- Floor of a six-legged walking robot; carries hips, walls and circuit board. Datum: frame centre, z up from the underside; mm.
- Hip axes: (±74.8, ±44.8), legs 45° outward; (0, ±61), legs sideways.
- On each: bearing 4 × 7 × 2.5, lower face z 0.8; servo 27.8 × 12.3 standing at z 5.4, outer end 6.9 beyond the axis. A fork's idler arm sweeps at z −0.6; on it a cone round the bearing's pin, 9 mm wide narrowing to 5, reaches up to z 0.6.
- Beside each servo: 4 mm cheeks, centred ±8.5, nuts 4 outward and 19 inward, keys 8 × 2 × 1.4 at 7.5 inward, flush with their inner faces.
- Walls, 4 thick, from z 3: y ±28 (4 mm tabs x 0, ±34.5; nuts x ±20.7, ±42.7); x ±58.5 (3.4 mm tabs y ±11.5; nuts y ±5).
- Board: thread-forming screws 2.2 × 6.5 at (±49.5, ±18.5), underside z 6.
- Screws of cheeks and walls: M2 × 10, heads 3.8 × 2.
- Three leads, 3.3 × 1.1, run under each servo.
- Load: 13 N sideways and 5 N upward per bearing.
- 50 a year; indoors.

Six hips have to stay true to each other, so I make the floor and all six arms one piece. At 50 a year it is printed in PETG, underside on the bed.

The plate is 3 mm thick, as the walls start there. The arms are 5.4 mm, up to the servos, and 21 mm wide, so that the cheeks stand flush with their sides. Each bearing seat is reamed from below to 6.95 mm for a press fit, and a smaller hole behind it leaves a shoulder for the outer ring.

The cheeks' screws come from below. Their heads sit in recesses 2.4 mm deep, because the fork arm passes only 0.6 mm under the arm. Pockets take the cheeks' keys.

The leads lie side by side in a groove 10.4 mm wide and 2 mm deep, open from above, so no plug has to be threaded through. A rib leaves them 0.9 mm and pinches them. Four bosses 3 mm high carry the board, and nine hexagonal openings below it let air in.

The model, in CadQuery:

```python
"""Body base. Its z = 0 lies 16.4 mm above the underside, from which the brief counts."""

from math import radians, sqrt, tan
import cadquery as cq

CORNER_X, CORNER_Y, MIDDLE_Y = 74.8, 44.8, 61  # hip axes
LEGS = {
    "front left": (-CORNER_X, -CORNER_Y, 225),
    "middle left": (0, -MIDDLE_Y, 270),
    "rear left": (CORNER_X, -CORNER_Y, 315),
    "rear right": (CORNER_X, CORNER_Y, 45),
    "middle right": (0, MIDDLE_Y, 90),
    "front right": (-CORNER_X, CORNER_Y, 135),
}
PLATE, WALL, EDGE, FIT, RELIEF_D = 3, 4, 0.5, 0.2, 1
M2_CLEAR = 2.2
BOTTOM_Z = -16.4  # leaves 0.6 to the idler arm
SEAT_Z, ARM_Z = -11, 17
BOX_W, BOX_END, BOX_R, BOX_EDGE = 21, 13, 4, 0.8
BOLT_Y = (BOX_W - WALL) / 2
HEX_AF = 8
NOTCH_W = 4.4
NOTCH_DEPTH = 2.4
GROOVE_DEPTH = 2
BEARING_W = 2.5
PIN_BOSS_H = 1.2
END_PLAY = 0.2  # a fork that comes out narrow lands with its idler arm's cone on the inner ring, and still clears this part
BEARING_Z = PIN_BOSS_H + END_PLAY - ARM_Z
SEAT_D = 6.95
SEAT_DRILL_D = 6.8
DRILL_POINT = 118
SHOULDER_D = 5.6
SEAT_PAD_L = 10
KEY_L, KEY_T, KEY_H = 8, 2, 1.4  # keys on the cheeks' edges locate them on the arms
HIP_ROOT = -30
HIP_TAIL = -28
HIP_WINDOW = -7.5
HIP_HEEL = -25
HIP_NOSE_BOLT = 4
HIP_BASE_BOLT = -19
HIP_GROOVE_W = 10.4
HIP_PAD = 0.8
RIB_X, RIB_CREST, RIB_GAP = -15, 1, 0.9  # a rib across the groove pinches the leads against the servo's case
FLOOR_Z = BOTTOM_Z + PLATE
BASE_X = 62.5
BASE_Y = 32.5
GUSSET = 2.5
SIDE_Y = 28
SIDE_BOLT = 20.7
EAR_X = 42.7
SIDE_TABS = (-34.5, 0, 34.5)
SIDE_TAB_W = 4
END_X = 58.5
END_BOLT = 5
END_TABS = (-11.5, 11.5)
END_TAB_W = 3.4
FLOOR_VENTS, FLOOR_VENT_PITCH = (3, 3), 12  # air for the board
BOSS_X, BOSS_Y, BOSS_D, BOSS_H, PILOT_D = 49.5, 18.5, 5, 3, 1.75
BOARD_Z = FLOOR_Z + BOSS_H
SIDES = (-1, 1)
QUARTERS = [(a, b) for a in SIDES for b in SIDES]
SIDE_TOP_BOLTS = [(a * SIDE_BOLT, b * SIDE_Y) for a, b in QUARTERS]
EAR_BOLTS = [(a * EAR_X, b * SIDE_Y) for a, b in QUARTERS]
END_BOLTS = [(a * END_X, b * END_BOLT) for a, b in QUARTERS]
BOSSES = [(a * BOSS_X, b * BOSS_Y) for a, b in QUARTERS]


def level(z):
    return cq.Workplane("XY", origin=(0, 0, z))


def relieved(length, width):
    """A rectangular opening whose corners are relieved, so that a square piece seats in it."""
    corners = level(BOTTOM_Z).rarray(length, width, 2, 2).circle(RELIEF_D / 2).extrude(PLATE)
    return level(BOTTOM_Z).rect(length, width).extrude(PLATE).union(corners)


def keyways(x):
    """Blind pockets for the cheeks' keys, on both sides."""
    return (
        level(SEAT_Z)
        .pushPoints([(x, s * (BOX_W / 2 - WALL + KEY_T / 2)) for s in SIDES])
        .rect(KEY_L + FIT, KEY_T + FIT)
        .extrude(-(KEY_H + FIT))
    )


def bearing_seat():
    """Enters a servo box from below. Its wide mouth clears the idler arm's cone, and the rim of the drill's cone stops the outer ring."""
    mouth, shoulder = BEARING_Z - BOTTOM_Z, BEARING_Z + BEARING_W
    cone_h = (SEAT_DRILL_D - SHOULDER_D) / 2 / tan(radians(DRILL_POINT / 2))
    return (
        cq.Workplane("XZ")
        .polyline([
            (0, BOTTOM_Z),
            (SEAT_D / 2 + mouth, BOTTOM_Z),
            (SEAT_D / 2, BEARING_Z),
            (SEAT_D / 2, shoulder),
            (SEAT_DRILL_D / 2, shoulder),
            (SHOULDER_D / 2, shoulder + cone_h),
            (SHOULDER_D / 2, SEAT_Z),
            (0, SEAT_Z),
        ])
        .close()
        .revolve(360, (0, 0), (0, 1))
    )


def frame_outline(x, y, arm_w):
    """A rectangle whose corners are cut off where corner arms of that width leave it."""
    offset = CORNER_X - CORNER_Y
    quarter = [(x, x - offset - arm_w / sqrt(2)), (y + offset - arm_w / sqrt(2), y)]
    half = quarter + [(-a, b) for a, b in quarter[::-1]]
    return half + [(-a, -b) for a, b in half]


def base_arm():
    """One of the base's six arms, round its hip axis."""
    arm = (
        level(BOTTOM_Z)
        .moveTo((HIP_ROOT + BOX_END) / 2, 0)
        .rect(BOX_END - HIP_ROOT, BOX_W)
        .extrude(SEAT_Z - BOTTOM_Z)
        .edges("|Z and >X")
        .fillet(BOX_R)
        .faces("<Z")
        .edges("not <X")
        .chamfer(BOX_EDGE)
    )
    heel = (
        cq.Workplane("XZ")
        .polyline([(HIP_ROOT, FLOOR_Z), (HIP_TAIL, FLOOR_Z), (HIP_HEEL, SEAT_Z), (HIP_ROOT, SEAT_Z)])
        .close()
        .extrude(BOX_W, both=True)
    )
    # the leads' groove is open from above and at both ends, so that no plug has to pass it
    floor, rise = SEAT_Z - GROOVE_DEPTH, GROOVE_DEPTH - RIB_GAP
    groove = (
        cq.Workplane("XZ")
        .polyline([
            (HIP_ROOT, floor),
            (RIB_X - RIB_CREST / 2 - rise, floor),
            (RIB_X - RIB_CREST / 2, floor + rise),
            (RIB_X + RIB_CREST / 2, floor + rise),
            (RIB_X + RIB_CREST / 2 + rise, floor),
            (-SEAT_PAD_L / 2, floor),
            (-SEAT_PAD_L / 2 + HIP_PAD, floor + HIP_PAD),
            (SEAT_PAD_L / 2 - HIP_PAD, floor + HIP_PAD),
            (SEAT_PAD_L / 2, floor),
            (-HIP_ROOT, floor),
            (-HIP_ROOT, SEAT_Z),
            (HIP_ROOT, SEAT_Z),
        ])
        .close()
        .extrude(HIP_GROOVE_W / 2, both=True)
    )
    # holes and open head recesses of the screws that enter from below
    bolts = [(x, s * BOLT_Y) for x in (HIP_NOSE_BOLT, HIP_BASE_BOLT) for s in SIDES]
    holes = level(BOTTOM_Z).pushPoints(bolts).circle(M2_CLEAR / 2).extrude(SEAT_Z - BOTTOM_Z)
    notches = level(BOTTOM_Z).pushPoints(bolts).rect(NOTCH_W, NOTCH_W).extrude(NOTCH_DEPTH)
    return (
        arm.cut(heel)
        .cut(groove)
        .cut(bearing_seat())
        .cut(holes)
        .cut(notches)
        .cut(keyways(HIP_WINDOW))
    )


gussets = (
    level(BOTTOM_Z)
    .pushPoints([(a * BOX_W / 2, b * BASE_Y) for a, b in QUARTERS])
    .polygon(4, 2 * GUSSET)
    .extrude(PLATE)
)
base = (
    level(BOTTOM_Z)
    .polyline(frame_outline(BASE_X, BASE_Y, BOX_W))
    .close()
    .extrude(PLATE)
    .union(gussets)
    .faces(">Z")
    .edges()
    .chamfer(EDGE)
)

arm = base_arm()
for x, y, heading in LEGS.values():
    base = base.union(arm.rotate((0, 0, 0), (0, 0, 1), heading).translate((x, y, 0)))

# openings for the walls' tabs, and holes for their screws
side_mortise = relieved(SIDE_TAB_W + FIT, WALL + FIT)
end_mortise = relieved(WALL + FIT, END_TAB_W + FIT)
for s in SIDES:
    for x in SIDE_TABS:
        base = base.cut(side_mortise.translate((x, s * SIDE_Y, 0)))
    for y in END_TABS:
        base = base.cut(end_mortise.translate((s * END_X, y, 0)))
base = base.cut(
    level(BOTTOM_Z)
    .pushPoints(SIDE_TOP_BOLTS + EAR_BOLTS + END_BOLTS)
    .circle(M2_CLEAR / 2)
    .extrude(PLATE)
)
base = base.cut(
    level(BOTTOM_Z)
    .rarray(FLOOR_VENT_PITCH, FLOOR_VENT_PITCH, *FLOOR_VENTS)
    .polygon(6, 2 * HEX_AF / sqrt(3))
    .extrude(PLATE)
)

base = base.union(level(FLOOR_Z).pushPoints(BOSSES).circle(BOSS_D / 2).extrude(BOSS_H))
base = base.cut(level(BOTTOM_Z).pushPoints(BOSSES).circle(PILOT_D / 2).extrude(BOARD_Z - BOTTOM_Z))

result = base
```
